Please design the fixed half of a height slide for a laser head on a robot. Datum: nozzle tip at mid-travel; x forward, z up.

- **Rail:** size 15, 95 mm long, on x -116, screwed at z 128 and 188.
- **Carriage:** 39 mm wide, z 125 to 183, nut screws to 191; it moves ±15 mm. Its front plate, 60 mm wide and from z 93 to 223 at mid-travel, runs at x -44.
- **Ball screw:** axis x -76. Bearing Ø30, z 210 to 224; M32 x 1 clamp ring to 231; coupling Ø25 to 257, with clamp screws reached from the front at y 8.5, z 238 and 251.
- **Motor:** face z 262, 60 mm square, pilot 50, M4 on Ø70.
- **Bracket:** behind x -128 and beside y 30; a 6 mm dowel at x -121, z 155, and M6 at z 131, 143, 167, 179.

The screw pushes up to 1,500 N, also into the end stops. Spatter must stay out. 300 a year.

Rail, screw bearing and motor must line up, so one block carries all three. It is milled from 6061-T6, 60 mm wide and 157 mm high, then tumbled and painted.

A pocket 52 mm wide, from z 110 to 206, holds the carriage. Its ends are the stops: the carriage and its nut screws reach them after 15 mm each way. The front face lies at x -44.5, 0.5 mm behind the moving plate, which thus shuts the pocket.

The rail, 15 mm wide, lies in a 15.2 mm groove between two lands 2.5 mm high, so it can shift sideways by 0.2 mm at most; push it against one land while its screws are tightened, and it lies straight. Behind it 12 mm of metal remains, enough for the M6 threads that come in from the side.

Above the pocket, bearing seat, clamp thread, coupling room and motor pilot are stepped bores on one axis, all cut from the top. Two 4.2 mm holes let a key reach the coupling; their mouths are tapped M5 for plugs.

CAD program (build123d, mm):

```python
"""Slide body."""

import math
from collections import namedtuple
from build123d import *

Cut = namedtuple("Cut", "kind at out d depth core lead fine run", defaults=[0, 0, 0, None])  # fine: the pitch of a fine thread; run: from a slot's middle to the centre of one end
Motor = namedtuple("Motor", "square length flange pilot circle screw shaft reach")
PITCH = {3: 0.5, 4: 0.7, 5: 0.8, 6: 1, 8: 1.25, 10: 1.5, 12: 1.75, 16: 2, 20: 1.5, 25: 1.5, 32: 1, 36: 1.5}
RING_PRESS = {15: 0.01, 17: 0.01, 19: 0.008, 26: 0.01, 30: 0.012, 37: 0.012, 40: 0.012, 42: 0.012, 52: 0.015, 110: 0.012}  # by outside diameter; ball bearings have C3 clearance, and keep some
LEAD_IN = 0.6
FACED = ("back face", "spot face")


def polar(r, angle, about=(0, 0)):
    return about[0] + r * math.cos(math.radians(angle)), about[1] + r * math.sin(math.radians(angle))


def circle_of(d, count, first=0, about=(0, 0)):
    return [polar(d / 2, first + 360 * k / count, about) for k in range(count)]


def corners(a, b, about=(0, 0)):
    return [(about[0] + i * a, about[1] + j * b) for i, j in ((1, 1), (-1, 1), (-1, -1), (1, -1))]


def normal(way):
    if isinstance(way, Plane):
        return way.z_dir
    return Vector(*(float(way[0] + "1") * (k == way[1]) for k in "XYZ"))


def spot(way, level, p=(0, 0)):
    """A point on the face that looks along way ("+Y", or a Plane); p holds its other two coordinates."""
    if isinstance(way, Plane):
        return way.from_local_coords((*p, level))
    return Vector({"X": (level, *p), "Y": (p[0], level, p[1]), "Z": (*p, level)}[way[-1]])


def cuts_of(kind):
    return lambda way, level, points, d, depth, core=0: [Cut(kind, spot(way, level, p), normal(way), d, depth, core) for p in points]


drilled, tapped, threaded, reamed, sunk, countersunk, seat, bored, spigot = map(cuts_of, ("drill", "tap", "tap through", "ream", "sink", "countersink", "seat", "bore", "spigot"))


def piloted(way, level, points, d, depth):
    """Seats with a lead-in chamfer."""
    return [cut._replace(lead=LEAD_IN) for cut in seat(way, level, points, d, depth)]


def pitch_of(cut):
    return cut.fine or PITCH[cut.d]


SLIDE_MOTOR = Motor(60, 105, 8, 50, 70, 4, 10, 16)


def motor_holes(motor, about=(0, 0)):
    return circle_of(motor.circle, 4, 45, about)


SLIDE_BACK, SLIDE_FLOOR, SLIDE_FRONT, SLIDE_WIDE, SLIDE_BOTTOM, SLIDE_TOP = -128, -116, -44.5, 60, 105, 262
SCREW_AT = (-76, 0)
CARRIAGE_AT = 158
CARRIAGE_BOTTOM = 125
CARRIAGE_TOP = 183
STROKE = 15
SLIDE_POCKET = (CARRIAGE_BOTTOM - STROKE, CARRIAGE_TOP + 8 + STROKE)
SLIDE_DOWEL = (SLIDE_BACK + 7, 155)
BRACKET_SCREWS = [(SLIDE_DOWEL[0], SLIDE_DOWEL[1] + z) for z in (-24, -12, 12, 24)]
RAIL_SCREWS = [(0, CARRIAGE_AT + z) for z in (-30, 30)]
RAIL_GROOVE, RAIL_LAND, LAND_ROOM = 15.2, 2.5, 14  # the rail lies between two lands
SCREW_BEARING = 210
SCREW_NUT = 224
COUPLING_AT = 231
COUPLING_SCREWS = [(8.5, COUPLING_AT + z) for z in (7, 20)]  # a key reaches them through two plugged holes in the front
SLIDE_CUTS = [
    *piloted("+Z", SLIDE_TOP, [SCREW_AT], SLIDE_MOTOR.pilot, 3.5), *seat("+Z", SLIDE_TOP - 3.5, [SCREW_AT], 34, SLIDE_TOP - 3.5 - COUPLING_AT), *tapped("+Z", COUPLING_AT, [SCREW_AT], 32, COUPLING_AT - SCREW_NUT),
    *bored("+Z", SCREW_NUT, [SCREW_AT], 30 - RING_PRESS[30], SCREW_NUT - SCREW_BEARING), *drilled("+Z", SCREW_BEARING, [SCREW_AT], 24, SCREW_BEARING - SLIDE_POCKET[1]),
    *tapped("+Z", SLIDE_TOP, motor_holes(SLIDE_MOTOR, SCREW_AT), 4, 10), *tapped("+Y", SLIDE_WIDE / 2, BRACKET_SCREWS, 6, 14), *reamed("+Y", SLIDE_WIDE / 2, [SLIDE_DOWEL], 6, 8), *tapped("+X", SLIDE_FLOOR, RAIL_SCREWS, 4, 8.8),
    *drilled("+X", SLIDE_FRONT, COUPLING_SCREWS, 4.2, 22), *tapped("+X", SLIDE_FRONT, COUPLING_SCREWS, 5, 8)]


def outline(points, r=0):
    face = Face(Wire.make_polygon([Vector(p) for p in points]))
    face = face if face.normal_at().Z > 0 else Face(Wire.make_polygon([Vector(p) for p in points[::-1]]))
    return face.fillet_2d(r, face.vertices()) if r else face


def oblong(wide, high, r=0, about=(0, 0)):
    return outline(corners(wide / 2, high / 2, about), r)


def span(a0, a1, b0, b1, r=0):
    return oblong(abs(a1 - a0), abs(b1 - b0), r, ((a0 + a1) / 2, (b0 + b1) / 2))


def disc(d, about=(0, 0)):
    return Face(Wire.make_circle(d / 2, Plane((*about, 0))))


def belt_round(lobes, less=0):
    """The outline drawn taut round circles (a, b, radius), which are listed anticlockwise."""
    lobes = [(a, b, r - less) for a, b, r in lobes]
    pairs = list(zip(lobes, lobes[1:] + lobes[:1]))
    leave = [math.degrees(math.atan2(q[1] - p[1], q[0] - p[0]) - math.acos((p[2] - q[2]) / math.dist(p[:2], q[:2]))) for p, q in pairs]
    edges = []
    for k, (p, q) in enumerate(pairs):
        wrap = (leave[k] - leave[k - 1]) % 360
        edges.append(Edge.make_three_point_arc(*(polar(p[2], leave[k - 1] + wrap * t, p) for t in (0, 0.5, 1))))
        edges.append(Edge.make_line(polar(p[2], leave[k], p), polar(q[2], leave[k], q)))
    return Face(Wire(edges))


def slot(wide, travel, about=(0, 0), swing=0):
    """The room of a round pin that moves by travel each way."""
    return belt_round([(*polar(s * travel, swing, about), wide / 2) for s in (1, -1)])


def lay(axis, level, sketch):
    plane = axis.offset(level) if isinstance(axis, Plane) else {"X": Plane.YZ.offset(level), "Y": Plane.XZ.offset(-level), "Z": Plane.XY.offset(level)}[axis]
    return plane * sketch


def slab(axis, start, end, sketch, mode=Mode.ADD):
    """Extrudes one sketch or several along an axis, from one level to another."""
    along = spot(axis, end) - spot(axis, start)
    extrude([lay(axis, start, s) for s in (sketch if isinstance(sketch, list) else [sketch])], along.length, along.normalized(), mode=mode)


def cutter(cut):
    """The room that one hole, seat or spigot takes, with its mouth at z = 0."""
    r, deep, over, point = cut.d / 2, -cut.depth, 0.01, 0.6
    if cut.kind == "slot":
        return Solid.extrude(slot(cut.d, cut.run.length), (0, 0, deep))
    if cut.kind in FACED:
        return Solid.extrude(oblong(cut.d, cut.d, cut.core) if cut.core else disc(cut.d), (0, 0, deep))
    if cut.kind == "tap":
        core, floor = round(cut.d - pitch_of(cut), 1) / 2, deep - 2 * pitch_of(cut)
        section = [(0, over), (r, over), (r, deep), (core, deep), (core, floor), (0, floor - point * core * (cut.d < 25))]
    elif cut.kind == "ream" and cut.d <= max(13, 2 * cut.depth):
        drill = r - 0.04
        section = [(0, over), (r, over), (r, deep), (drill, deep), (drill, deep - 0.95), (0, deep - 1 - point * (drill - 0.06))]
    elif cut.kind == "ream":
        section = [(0, over), (r, over), (r, deep), (r - 0.25, deep), (r - 0.25, deep - 1), (0, deep - 1)]
    elif cut.kind == "countersink":
        section = [(0, over), (cut.core / 2 + over, over), (r, r - cut.core / 2), (r, deep - over), (0, deep - over)]
    else:
        deep -= over * (cut.kind in ("drill", "tap through"))
        section = [(cut.core / 2, 0), *[(r + cut.lead, 0)] * bool(cut.lead), (r, -cut.lead), (r, deep), (cut.core / 2, deep)]
    return Solid.revolve(Plane.XZ * outline(section), 360, Axis.Z)


def bore(cuts):
    for kind in dict.fromkeys((c.kind, c.d) for c in cuts):
        add([Plane(c.at, x_dir=c.run, z_dir=c.out).location * cutter(c) for c in cuts if (c.kind, c.d) == kind], mode=Mode.SUBTRACT)


def slide_outline():
    return span(-SLIDE_WIDE / 2, SLIDE_WIDE / 2, SLIDE_BOTTOM, SLIDE_TOP)


cuts = SLIDE_CUTS

low, high = SLIDE_POCKET
with BuildPart() as body:
    slab("X", SLIDE_BACK, SLIDE_FRONT, slide_outline())
    for floor, start, end in ((RAIL_LAND, low, high), (0, low, low + LAND_ROOM), (0, high - LAND_ROOM, high)):
        slab("X", SLIDE_FLOOR + floor, SLIDE_FRONT, span(-26, 26, start, end, 6.5), Mode.SUBTRACT)
    slab("X", SLIDE_FLOOR, SLIDE_FRONT, span(-RAIL_GROOVE / 2, RAIL_GROOVE / 2, low, high), Mode.SUBTRACT)
    bore(cuts)

result = body.part
```
